- Main plate of a small robot car, carrying its controller, modules and cells. Datum: centre line over the axle, +x to the tail, mm.
- M3 posts below: (-50, ±65), (18, ±20.5); tail posts at (138.25, ±54.75), to be adjustable.
- Motor brackets at x = -20.5: tabs 10 x 3, against gearbox faces at y = ±16 and ±34.8.
- Tyres: radius 34, from y = ±40 outward; the axle is 11.5 under this plate.
- Controller posts: (45, 0), (105, 0). Ranger holder screws: (-55.5, ±8.5). Light sensor screws: (-39, -50), (-61, 50).
- Lamp, buzzer and button boards have two M3 screws each, 15 apart one way and 11 the other. Learners move them along the sides and the tail.
- Sensor leads come up near the front. A 10 mm power plug comes up at the left rear.
- Load: 50 N down at (75, 0); with the car's weight, the tail posts carry 29.2 N.
- 5,000 a year, indoors.

Many holes, no depth: 3 mm acrylic, cut by laser. The plate is 218 x 140 mm, narrowed to 75 mm between the wheels.

Pairs of parallel slots take the module boards: 59 mm of travel along the left side, 57.4 mm along the right and 60 mm across the tail. The two slots of a pair lie 15 mm apart, to match the boards' screws.

The right inner side slot starts at x = 40.6, so that 40.6 - 1.6 - 36 = 3 mm of wall remains beside the wheel. If that wall alone carries a 10 N push on the plate's edge beside it, it sees 10 N x 20 mm / 4.5 mm³ = 44 MPa. A start at x = 39 would give the right side 59 mm of travel too, but leave 1.4 mm of wall: 10 N x 20 mm / 2.1 mm³ = 95 MPa, and it cracks.

The tail posts sit in curved slots. A rounded sector window lies inside each corner, and the left one passes the plug. Between window and slot 3 mm remains, and 3.4 mm outside the slot. Each tail post loads these strips: 14.6 N x 14 mm / 9.6 mm³ = 21 MPa if they carry from one end, against about 70 MPa for acrylic. At the hand itself four slots leave 127 mm of width, and the stress is about 10 MPa.

Two windows of 24 x 12.4 mm lie on the centre line. The front one passes the sensor leads.

The part in CadQuery (millimetres):

```python
"""Upper deck: crossbar, waist and the wide rear half with slots for the modules."""

import math

import cadquery as cq

M3_HOLE = 3.2
BOX_T = 18.8
MOUNT_X = -20.5
MOTOR_Y = 16  # each gearbox's inner side from the centre line
SHEET = 3
DECK_W, WAIST_W, CORNER_R = 140, 75, 5
BAR_X, BAR_R, WELL_FRONT, WELL_BACK = -64.5, 10, -35, 36
TAIL_X = 153.5
TAIL_R = 40
TAIL_SLOT_R = 35
TAIL_SLOT_ANGLES = (28, 68)
WINDOW_L, WINDOW_W, SERVO_HOLE_D, SERVO_PITCH = 24, 12.4, 2.2, 29.4  # the windows also take a 9 g servo
MID_WINDOW_X = 5
LEAD_WINDOW_X = -39.5
SIDE_HOLE_Y, FRONT_POST_X, MID_POST = 65, -50, (18, 20.5)
BAR_SLOT_X, BAR_SLOT_Y, BAR_SLOT_L = -61, 30.5, 8
SIDE_SLOT_X = 79.5
SIDE_SLOT_L = 59
SIDE_WALL = 3  # between the right inner side slot and the wheel's cut-out
REAR_SLOT_X = 148
REAR_SLOT_L = 66
REAR_INNER_SLOT_L = 76
SECTOR_CORNER, SECTOR_R, SECTOR_FILLET = (124.5, 42), TAIL_SLOT_R - M3_HOLE / 2 - SHEET, 3  # a window in each tail corner; the cells' plug passes it
CARRIER_X = 75
CARRIER_PITCH = 60
BRACKET_TAB_W = 10
TAB_PLAY, SHEET_PLAY = 0.15, 0.3  # between cut edges, and round cast sheet, which may be 0.25 over its thickness
TAIL_CENTRE = (TAIL_X - TAIL_R, DECK_W / 2 - TAIL_R)
STAND_X = -65
STAND_HOLE = (9.5, 8.5)  # behind the front face, and to each side
EAR = (15, -11)
SIDES = (-1, 1)


def row(count, pitch):
    """Evenly spaced places about 0."""
    return [(k - (count - 1) / 2) * pitch for k in range(count)]


def pair(x, y):
    """A place on the left and its twin on the right."""
    return [(x, -y), (x, y)]


CARRIER_POSTS = [(CARRIER_X + x, 0) for x in row(2, CARRIER_PITCH)]
STAND_SCREWS = pair(STAND_X + STAND_HOLE[0], STAND_HOLE[1])


def corners_at(body, *xs):
    return body.edges("|Z").filter(lambda e: any(abs(e.Center().x - x) < 0.01 for x in xs))


def bracket_slots(web):
    """For each motor, a slot for the inner bracket and a notch in the deck's edge for the outer one, with a web between them."""
    width = SHEET + SHEET_PLAY
    places = [(MOUNT_X, side * (MOTOR_Y + BOX_T / 2) + y) for side in SIDES for y in row(2, web + width)]
    return cq.Workplane("XY").pushPoints(places).rect(BRACKET_TAB_W + TAB_PLAY, width).extrude(SHEET)


def corner_slot(centre_x, centre_y, radius, angles):
    """A curved screw slot in the right-hand corner."""
    def at(r, angle):
        a = math.radians(angle)
        return (centre_x + r * math.cos(a), centre_y + r * math.sin(a))

    inner, outer = radius - M3_HOLE / 2, radius + M3_HOLE / 2
    start, stop = angles
    middle = (start + stop) / 2
    return (
        cq.Workplane("XY")
        .moveTo(*at(outer, start))
        .threePointArc(at(outer, middle), at(outer, stop))
        .tangentArcPoint(at(inner, stop), relative=False)
        .threePointArc(at(inner, middle), at(inner, start))
        .tangentArcPoint(at(outer, start), relative=False)
        .close()
        .extrude(SHEET)
    )


def sector_window():
    quadrant = cq.Workplane("XY", origin=(*SECTOR_CORNER, 0)).rect(SECTOR_R, SECTOR_R, centered=False).extrude(SHEET)
    return (
        cq.Workplane("XY")
        .moveTo(*TAIL_CENTRE)
        .circle(SECTOR_R)
        .extrude(SHEET)
        .intersect(quadrant)
        .edges("|Z")
        .fillet(SECTOR_FILLET)
    )


deck = (
    cq.Workplane("XY")
    .moveTo((BAR_X + TAIL_X) / 2, 0)
    .rect(TAIL_X - BAR_X, DECK_W)
    .extrude(SHEET)
    .pushPoints(pair((WELL_FRONT + WELL_BACK) / 2, DECK_W / 2))
    .rect(WELL_BACK - WELL_FRONT, DECK_W - WAIST_W)
    .cutBlind(SHEET)
)
deck = corners_at(deck, BAR_X).fillet(BAR_R)
deck = corners_at(deck, TAIL_X).fillet(TAIL_R)
deck = corners_at(deck, WELL_FRONT, WELL_BACK).fillet(CORNER_R)

for opening in (corner_slot(*TAIL_CENTRE, TAIL_SLOT_R, TAIL_SLOT_ANGLES), sector_window()):
    deck = deck.cut(opening).cut(opening.mirror("XZ"))
deck = deck.cut(bracket_slots(BOX_T - TAB_PLAY))

inner_y = SIDE_HOLE_Y - EAR[0]
# the right inner slot is shorter in front, where the wheel's cut-out is near
start, stop = WELL_BACK + SIDE_WALL + M3_HOLE / 2, SIDE_SLOT_X + EAR[1] + SIDE_SLOT_L / 2
deck = (
    deck
    .pushPoints([(MID_WINDOW_X, 0)])
    .rect(WINDOW_L, WINDOW_W)
    .cutBlind(SHEET)
    .pushPoints([(LEAD_WINDOW_X, 0)])
    .rect(WINDOW_W, WINDOW_L)
    .cutBlind(SHEET)
    .pushPoints([(MID_WINDOW_X + x, 0) for x in row(2, SERVO_PITCH)])
    .circle(SERVO_HOLE_D / 2)
    .cutBlind(SHEET)
    .pushPoints([*pair(SIDE_SLOT_X, SIDE_HOLE_Y), (SIDE_SLOT_X - EAR[1], -inner_y)])
    .slot2D(SIDE_SLOT_L + M3_HOLE, M3_HOLE)
    .cutBlind(SHEET)
    .pushPoints([((start + stop) / 2, inner_y)])
    .slot2D(stop - start + M3_HOLE, M3_HOLE)
    .cutBlind(SHEET)
)

for places, length in (
    (pair(BAR_SLOT_X, BAR_SLOT_Y), BAR_SLOT_L),
    ([(REAR_SLOT_X, 0)], REAR_SLOT_L),
    ([(REAR_SLOT_X - EAR[0], 0)], REAR_INNER_SLOT_L),
):
    deck = deck.pushPoints(places).slot2D(length + M3_HOLE, M3_HOLE, 90).cutBlind(SHEET)

result = (
    deck
    .pushPoints([
        *pair(FRONT_POST_X, SIDE_HOLE_Y),
        *[(FRONT_POST_X + side * EAR[1], side * inner_y) for side in SIDES],
        *pair(*MID_POST),
        *CARRIER_POSTS,
        *STAND_SCREWS,
    ])
    .circle(M3_HOLE / 2)
    .cutBlind(SHEET)
)
```
